At the top of each leg of a motion platform, a fork joins the rod to a swivelling post, and must also turn freely about the rod's axis. Measure from the centre of the 40 mm cross pin. The post's head is a 110 mm ball, 80 mm over its flats, with thrust washers standing 1.75 mm proud on each side. Its stem, 110 mm round with the same flats for 100 mm from the pin, swings between 14° and 124° out of line with the rod. Down the leg, the rod ends in a 40 mm journal with two 7308 bearings, 90 mm outside, from 188 to 142 mm below the pin; a 58 mm lock nut reaches up to 131 mm and the rod's threaded end to 127 mm. Thrust is 34 kN in push or pull. The pin is held by its head on one outer face and a cover on the other, each 72 mm across with four M6 screws on a 56 mm circle. Sixty a year, indoors.

Tempered 42CrMo4 bar is turned to 160 mm, then the ears are milled and bored in line, so both pin holes share one axis. Their outer faces run on down the foot as two flats, 140 mm apart.

The foot's bore holds the two bearings against a shoulder, which takes the push. An M95 × 2 thread at the mouth takes a clamp ring for the pull. Above the lock nut the bore goes on to 122 mm below the pin, and 12 mm of metal separates it from the gap.

The gap is 84 mm wide, which leaves 0.25 mm beside each washer, and runs 110 mm below the pin with 12 mm root radii. At that depth the post's stem meets the edge of the gap's floor only at about 126°, just past its swing. Each ear is 28 mm thick and 110 mm wide, but the 160 mm round takes off its outer corners, which leaves an outer face 77 mm wide. Across the pin hole, about 1,780 mm² remains of 70 × 28 mm, and 17 kN over that is about 9.5 MPa. Four M6 threads in each outer face hold the pin's head and the cover. A 1.5 mm chamfer round the noses leads the post in.

The part in FreeCAD (millimetres):

```python
"""Rod fork."""

import math
import FreeCAD as App
import Part
from FreeCAD import Vector

LEG_L = 3300  # parked, from joint centre to joint centre
EDGE = 1  # chamfer on turned edges
PITCH = {3: 0.5, 4: 0.7, 5: 0.8, 6: 1, 8: 1.25, 10: 1.5, 12: 1.75, 16: 2, 20: 2.5}  # metric coarse
CORE = {3: 2.5, 4: 3.3, 5: 4.2, 6: 5, 8: 6.8, 10: 8.5, 12: 10.2, 16: 14, 20: 17.5}  # tap drills
LIGHT_PRESS = 0.01  # K7 round the clamped thrust bearings


def circle(diameter, count, start=0):
    """Evenly spaced places on a bolt circle."""
    turns = [math.radians(start + 360 * k / count) for k in range(count)]
    return [(diameter / 2 * math.cos(a), diameter / 2 * math.sin(a)) for a in turns]


def both(*values):
    """Each value to both sides of the middle."""
    return sorted({way * v for v in values for way in (1, -1)})


TOP_WIDE = 80
NEEDLE_BEARING_BORE = 40
PIN_D = NEEDLE_BEARING_BORE
EAR_ROOM = 2  # from a post's flat to the ear
FORK_EAR_T = 28
FORK_LEAD_IN = 1.5
TOP_OVER = TOP_WIDE + 2 * (EAR_ROOM + FORK_EAR_T)
PIN_SCREWS, PIN_TAP = circle(56, 4, 45), 15  # M6
THRUST_OD = 90
THRUST_W = 23
RING_D = 95
RING_BORE = 72
FORK_AT, FORK_D, FORK_R, FORK_BASE, FORK_DEEP, FORK_ROOT = 3092, 160, 55, 60, 110, 12
SWIVEL_AT = FORK_AT + 20  # bearings of the rod swivel
FORK_FOOT, FORK_SEAT = FORK_AT - LEG_L, SWIVEL_AT - LEG_L
FORK_OUTSIDE = (FORK_FOOT, (FORK_D, FORK_R + EDGE))  # the ears' outline trims the top
FORK_INSIDE = (FORK_FOOT, (RING_D, FORK_SEAT - 3), (RING_D + 1, FORK_SEAT + 2), (THRUST_OD - LIGHT_PRESS, FORK_SEAT + 2 * THRUST_W),
               (RING_BORE, FORK_SEAT + 2 * THRUST_W + 20))


def contour(steps, inside=False, ends=(True, True)):
    """The corners (radius, z) of a turned outside or bore; each edge that stands out is chamfered."""
    start, *steps = steps
    way, corners = 1 if inside else -1, []
    for k, (diameter, end) in enumerate(steps):
        cuts = []
        for other, free in ((k - 1, ends[0]), (k + 1, ends[1])):
            drop = way * (steps[other][0] - diameter) / 2 if 0 <= other < len(steps) else 4 * EDGE * free
            cuts.append(EDGE if drop >= 4 else EDGE / 2 if drop >= 2 else 0)
        r = diameter / 2
        corners += [(r + way * cuts[0], start), (r, start + cuts[0])] if cuts[0] else [(r, start)]
        corners += [(r, end - cuts[1]), (r + way * cuts[1], end)] if cuts[1] else [(r, end)]
        start = end
    return corners


def polygon(points):
    """The flat face with these corners."""
    return Part.Face(Part.makePolygon(points + points[:1]))


def turned(steps, inside=False, ends=(True, True)):
    """The solid between a contour and the axis, revolved about z."""
    corners = contour(steps, inside, ends)
    section = polygon([Vector(r, 0, z) for r, z in [(0, corners[0][1]), *corners, (0, corners[-1][1])]])
    return section.revolve(Vector(0, 0, 0), Vector(0, 0, 1), 360)


def drilled(part, y, way, places, diameter, depth):
    """Holes that go down from the face at y that looks along y, or against it."""
    return part.cut([Part.makeCylinder(diameter / 2, depth, Vector(x, y, z), Vector(0, -way, 0)) for x, z in places])


def tapped(part, y, way, places, size, depth):
    """Blind tapped holes: the drill goes three pitches further."""
    part = drilled(part, y, way, places, size, depth)
    return drilled(part, y, way, places, CORE[size], depth + 3 * PITCH[size])


MIDDLE = [(0, 0)]
FORK_GAP = TOP_WIDE + 2 * EAR_ROOM
FORK_RUN_OUT = 8  # radius with which the lead-in runs out

fork = turned(FORK_OUTSIDE, ends=(True, False))
fork = fork.cut(turned(FORK_INSIDE, inside=True, ends=(True, False)))

# the ears' outline
base = FORK_FOOT + FORK_BASE
nose = Part.Arc(Vector(-FORK_R, -FORK_D, 0), Vector(0, -FORK_D, FORK_R), Vector(FORK_R, -FORK_D, 0)).toShape()
around = Part.makePolygon([Vector(x, -FORK_D, z) for x, z in (
    (FORK_R, 0), (FORK_R, base), (FORK_D, base), (FORK_D, base + 2 * FORK_D),
    (-FORK_D, base + 2 * FORK_D), (-FORK_D, base), (-FORK_R, base), (-FORK_R, 0))])
outline = Part.Face(Part.Wire([nose] + around.Edges))
fork = fork.cut(outline.extrude(Vector(0, 2 * FORK_D, 0)))

# the gap between the ears
gap = Part.makeBox(2 * FORK_D, FORK_GAP, 2 * FORK_DEEP, Vector(-FORK_D, -FORK_GAP / 2, -FORK_DEEP))
roots = [e for e in gap.Edges
         if abs(e.CenterOfMass.x) < 0.01 and abs(abs(e.CenterOfMass.y) - FORK_GAP / 2) < 0.01
         and abs(e.CenterOfMass.z + FORK_DEEP) < 0.01]
fork = fork.cut(gap.makeFillet(FORK_ROOT, roots))

for way in (1, -1):
    y = way * TOP_OVER / 2
    corner = Vector(-FORK_D / 2, y if way > 0 else y - FORK_D, -2 * FORK_D)
    fork = fork.cut(Part.makeBox(FORK_D, FORK_D, 4 * FORK_D, corner))
    fork = fork.cut(Part.makeCone(PIN_D / 2 + EDGE / 2, PIN_D / 2, EDGE / 2, Vector(0, y, 0), Vector(0, -way, 0)))
    fork = tapped(fork, y, way, PIN_SCREWS, 6, PIN_TAP)
    # lead-in round the nose
    lead_in = polygon([Vector(FORK_R - FORK_LEAD_IN - EDGE, way * (FORK_GAP / 2 - EDGE), 0),
                       Vector(FORK_R + EDGE, way * (FORK_GAP / 2 - EDGE), 0),
                       Vector(FORK_R + EDGE, way * (FORK_GAP / 2 + FORK_LEAD_IN + EDGE), 0)])
    fork = fork.cut(lead_in.revolve(Vector(0, 0, 0), Vector(0, -1, 0), 180))
    for x in both(FORK_R + FORK_RUN_OUT):
        fork = fork.cut(Part.makeCone(FORK_RUN_OUT + FORK_LEAD_IN, FORK_RUN_OUT - EDGE, FORK_LEAD_IN + EDGE,
                                      Vector(x, way * FORK_GAP / 2, 0), Vector(0, way, 0)))
fork = drilled(fork, TOP_OVER / 2, 1, MIDDLE, PIN_D, TOP_OVER)

result = fork.removeSplitter()
Part.show(result)
```
